- Toothed pulley for two small belt drives in a robot arm.
- Belts: HTD profile, 5 mm pitch, 6 mm wide.
- One drive slows the motor 1.25 times, with a 30-tooth pulley on the other shaft. The second runs 1:1, with this part on both shafts.
- Shafts: 8 mm, with a 3 mm key that stands 1.2 mm proud. The shortest has 14 mm of free length, of which 0.5 mm must stay clear behind the pulley.
- Torque at the motor: about 0.6 N·m at peak, reversing all the time, up to 5,800 rpm.
- The belt must not run off, and the pulley must not creep along its shaft.
- 2,400 a year, three in each robot.

The 1.25 ratio against 30 teeth gives 24 teeth, 37 mm over the tips. At 0.6 N·m the belt pulls only 0.6 / 0.0191 = 31 N, so 6061 is strong enough, and it keeps the inertia low at 5,800 rpm. The blank is turned, its teeth are milled, and the keyway is broached.

Length is tight: a 5.5 mm hub, a 1 mm flange and 7 mm of teeth make 13.5 mm, which just fits the shortest shaft. The toothed face is 1 mm wider than the belt.

There is one flange only. The two pulleys of a drive face opposite ways, so together they guide both edges of the belt, and the teeth can be cut from the open end. The key carries the reversing torque. Two M3 set screws in the hub, one on the key and one on the shaft, stop it from creeping.

The part in build123d (millimetres):

```python
"""Small pulley."""

import functools
import math
from collections import namedtuple
from build123d import *

STOCK = 2
LEAD = 0.5
PRESS = 0.015
MARK_W = 4
PITCH = {2.5: 0.45, 3: 0.5, 4: 0.7, 5: 0.8, 6: 1, 8: 1.25, 10: 1.5}
Servo = namedtuple("Servo", "frame corner flange pilot spigot pcd screw screws shaft shaft_l key stator brake_d brake encoder_d encoder socket")
S100 = Servo(40, 53, 5, 30, 2.5, 46, 4, 2, 8, 25, 3, 42, 37, 26, 37, 22, 82)
KEY_PROUD = {3: 1.2, 5: 2, 6: 2.5}  # DIN 6885
PIN_SHANK = {4: 3, 5: 3, 6: 4}
PIN_LEAD = 0.2
PIN_FLOOR = 10
BELT_PITCH = 5
PITCH_LINE = 0.57
GROOVE_R, GROOVE_DEPTH, TIP_R, TIP_SIDE = 1.6, 2.15, 0.48, 2.1  # HTD 5M gap: root radius, depth, tip radius, and its centre from the gap's middle
Pulley = namedtuple("Pulley", "teeth face flange hub_d hub bore key")
P_SMALL = Pulley(24, 7, 1, 18, 5.5, S100.shaft, S100.key)
PULLEY_RIM = 2.6
SHEETS = {"X": Plane.YZ, "Y": Plane.XZ, "Z": Plane.XY}


def way(up):
    """The unit vector of "+X", "-Y" and so on."""
    return Vector(*[(up[1] == name) * (1 if up[0] == "+" else -1) for name in "XYZ"])


def plane_at(up, level):
    """The plane square to `up` at that coordinate; its own axes are the piece's other two, in order."""
    return Plane(way("+" + up[1]) * level, SHEETS[up[1]].x_dir, SHEETS[up[1]].z_dir)


def seat(up, level, spot=(0, 0), x_dir=None):
    """The place of a round piece that stands at `spot` on that plane, with its z along `up`."""
    plane = plane_at(up, level)
    return Location(Plane(plane.from_local_coords(spot), x_dir or plane.x_dir, way(up)))


def seats(up, level, spots):
    return [seat(up, level, spot) for spot in spots]


def upward(face):
    return face if face.normal_at().Z > 0 else -face


def wrap(*wheels, inset=0):
    """The face inside a band laid anticlockwise round circles (x, y, r); r < 0 is a hollow curve, r = 0 a corner."""
    runs, wheels = [], [(x, y, r and r - inset) for x, y, r in wheels]
    for (ax, ay, ar), (bx, by, br) in zip(wheels, wheels[1:] + wheels[:1]):
        out = math.atan2(by - ay, bx - ax) - math.acos((ar - br) / math.hypot(bx - ax, by - ay))
        runs.append(Edge.make_line(*[(x + r * math.cos(out), y + r * math.sin(out)) for x, y, r in ((ax, ay, ar), (bx, by, br))]))
    arcs = [Edge.make_tangent_arc(a @ 1, a % 1, b @ 0) for a, b in zip(runs, runs[1:] + runs[:1]) if (a @ 1 - b @ 0).length > 1e-6]
    return upward(Face(Wire(runs + arcs)))


def oblong(a0, a1, b0, b1, r=0):
    return wrap((a1 - r, b0 + r, r), (a1 - r, b1 - r, r), (a0 + r, b1 - r, r), (a0 + r, b0 + r, r))


def prism(face, up, start, end, draft=0, edge=0):
    """The face drawn from one level to another along `up`, narrowing by the draft, its far edge rounded."""
    plane, run = plane_at(up, start), Vector(0, 0, abs(end - start))
    solid = Solid.extrude_taper(face, run, draft) if draft else Solid.extrude(face, run)
    if edge:
        solid = solid.fillet(edge, solid.faces().sort_by(Axis.Z)[-1].edges())
    return plane * (solid if plane.z_dir.dot(way("+" + up[1])) * (end - start) > 0 else solid.mirror(Plane.XY))


def spun(profile, at=Location()):
    """A solid of revolution about z from points (r, z)."""
    return at * Solid.revolve(Face(Wire.make_polygon([(r, 0, z) for r, z in profile])), 360, Axis.Z)


def broken(profile):
    """A turned profile whose points (r, z, c) have a chamfer c."""
    points = []
    for before, here, after in zip(profile[-1:] + profile[:-1], profile, profile[1:] + profile[:1]):
        corner = Vector(*here[:2])
        points += [tuple(corner + (Vector(*other[:2]) - corner).normalized() * here[2])[:2] for other in (before, after)] if any(here[2:]) else [here[:2]]
    return points


Cut = namedtuple("Cut", "kind name up top floor shape size through lead", defaults=(0, False, 0))


class Machining:
    """Cuts features in the part that is being built, and keeps their list."""

    def __init__(self, builder):
        self.builder, self.cuts = builder, []

    def remove(self, cut, solids):
        self.cuts.append(cut)
        add(solids, mode=Mode.SUBTRACT)

    def round_cut(self, cut, profile):
        self.remove(cut, [spun(profile, place) for place in seats(cut.up, cut.top, cut.shape)])

    def face_off(self, name, up, top, floor, outline):
        self.remove(Cut("face", name, up, top, floor, outline), prism(outline, up, floor, top))

    def pocket(self, name, up, top, floor, outline, through=False):
        self.remove(Cut("pocket", name, up, top, floor, outline, 0, through), prism(outline, up, floor, top))

    def bore(self, name, up, top, floor, d, at=(0, 0), through=False, fit=True, lead=LEAD):
        """A fit is bored H7 and has a lead-in."""
        r, depth, lead = d / 2, abs(top - floor), lead * fit
        mouth = [(r + lead, 0), (r, -lead)] if lead else [(r, 0)]
        self.round_cut(Cut("seat" if fit else "bore", name, up, top, floor, [at], d, through, lead), [(0, 0), *mouth, (r, -depth), (0, -depth)])

    def spot_face(self, name, up, top, floor, d, spots):
        depth = abs(top - floor)
        self.round_cut(Cut("spot face", name, up, top, floor, spots, d), [(0, 0), (d / 2, 0), (d / 2, -depth), (0, -depth)])

    def drill(self, name, up, top, floor, d, spots, through=True):
        depth = abs(top - floor)
        self.round_cut(Cut("drill", name, up, top, floor, spots, d, through), [(0, 0), (d / 2, 0), (d / 2, -depth), (0, -depth - 0.3 * d)])

    def ream(self, name, up, top, floor, d, spots, through=False, lead=0.3):
        r, depth, pilot = d / 2, abs(top - floor), round(d) / 2 - 0.1
        mouth = [(r + lead, 0), (r, -lead)] if lead else [(r, 0)]
        profile = [(0, 0), *mouth, (r, -depth), (pilot, -depth), (pilot, -depth - 1), (0, -depth - 1 - 0.6 * pilot)]
        self.round_cut(Cut("ream", name, up, top, floor, spots, d, through, lead), profile)

    def tap(self, name, up, top, floor, size, spots, through=False):
        r, core = size / 2, (size - PITCH[size]) / 2
        depth = abs(top - floor) + through * 2 * PITCH[size]
        drilled = depth + 2 * PITCH[size]
        profile = [(0, 0), (r, 0), (r, -depth), (core, -depth), (core, -drilled), (0, -drilled - 0.6 * core)]
        self.round_cut(Cut("tap", name, up, top, floor, spots, size, through), profile)

    def countersink(self, name, up, top, d, spots):
        self.round_cut(Cut("countersink", name, up, top, top, spots, d), [(0, 0), (d / 2, 0), (0, -d / 2)])

    def back_face(self, name, up, level, d, at, bore):
        """The inner face of a fork's cheek, cut from behind by a disc that passes through the cheek's bore."""
        self.round_cut(Cut("back face", name, up, level, level - STOCK * way(up).Y, [at], d, bore), [(0, 0), (d / 2, 0), (d / 2, -STOCK), (0, -STOCK)])

    def undercut(self, name, up, top, floor, d, spots):
        self.round_cut(Cut("undercut", name, up, top, floor, spots, d), [(0, 0), (d / 2, 0), (d / 2, floor - top), (0, floor - top)])

    def mark(self, up, top, floor, start, end):
        self.pocket("zero mark", up, top, floor, wrap((*start, MARK_W / 2), (*end, MARK_W / 2)))

    def zero_hole(self, up, top, floor, spot, through=False):
        self.ream("zero pin", up, top, floor, MARK_W + PRESS, [spot], through, lead=0)

    def pin_hole(self, name, up, top, floor, head, spot):
        self.ream(name, up, top, floor, PIN_SHANK[head] - PRESS, [spot], True, PIN_LEAD)

    def dowel(self, up, face, reducer):
        """The press hole for the pin that enters a reducer's output; it runs through, so that the pin can be driven out."""
        self.pin_hole("output dowel", up, face, face - PIN_FLOOR * sum(way(up)), reducer.pin, (reducer.pin_r, 0))

    def finished(self):
        part = self.builder.part
        part.cuts = self.cuts
        return part


def turned(profile):
    """Revolves a profile in the part that is being built."""
    with BuildSketch(Plane.XZ) as section:
        Polygon(*broken(profile), align=None)
    revolve(section.sketch, axis=Axis.Z)


def tip_radius(pulley):
    return pulley.teeth * BELT_PITCH / math.tau - PITCH_LINE


def tooth_levels(pulley):
    return pulley.hub + pulley.flange, pulley.hub + pulley.flange + pulley.face


def pulley_profile(pulley):
    """z = 0 at the hub's end."""
    r, (start, end) = tip_radius(pulley), tooth_levels(pulley)
    rim = [(r + PULLEY_RIM, pulley.hub, 0.3), (r + PULLEY_RIM, start), (r, start), (r, end)]
    return [(pulley.bore / 2, 0, 0.3), (pulley.hub_d / 2, 0, 0.3), (pulley.hub_d / 2, pulley.hub), *rim, (pulley.bore / 2, end, 0.3)]


def groove_radius(pulley):
    return tip_radius(pulley) - GROOVE_DEPTH + GROOVE_R


def tooth_gap(pulley):
    """On the x axis: a round root, flared flanks and rounded tips."""
    r = tip_radius(pulley)
    tip = math.sqrt((r - TIP_R) ** 2 - TIP_SIDE ** 2)
    return wrap((r + 0.3, 4.5, 0), (tip, TIP_SIDE, -TIP_R), (groove_radius(pulley), 0, GROOVE_R), (tip, -TIP_SIDE, -TIP_R), (r + 0.3, -4.5, 0))


def key_outline(shaft, key, play=0):
    return oblong(shaft / 2 - 2, shaft / 2 + KEY_PROUD[key] + play, -key / 2, key / 2)


def set_screw_tips(pulley):
    """One set screw bears on the key, the other on the shaft."""
    return ("+X", pulley.bore / 2 + KEY_PROUD[pulley.key]), ("+Y", pulley.bore / 2)


@functools.cache
def make_pulley(pulley):
    start, end = tooth_levels(pulley)
    with BuildPart() as part:
        cut = Machining(part)
        turned(pulley_profile(pulley))
        with BuildSketch(Plane.XY.offset(start)):
            with PolarLocations(0, pulley.teeth):
                add(tooth_gap(pulley))
        extrude(amount=end - start, mode=Mode.SUBTRACT)
        add(prism(key_outline(pulley.bore, pulley.key, 0.2), "+Z", 0, end), mode=Mode.SUBTRACT)
        for up, tip in set_screw_tips(pulley):
            cut.tap("set screw", up, pulley.hub_d / 2, tip - 0.5, 3, [(0, pulley.hub / 2)], through=True)
    return cut.finished()


result = make_pulley(P_SMALL)
```
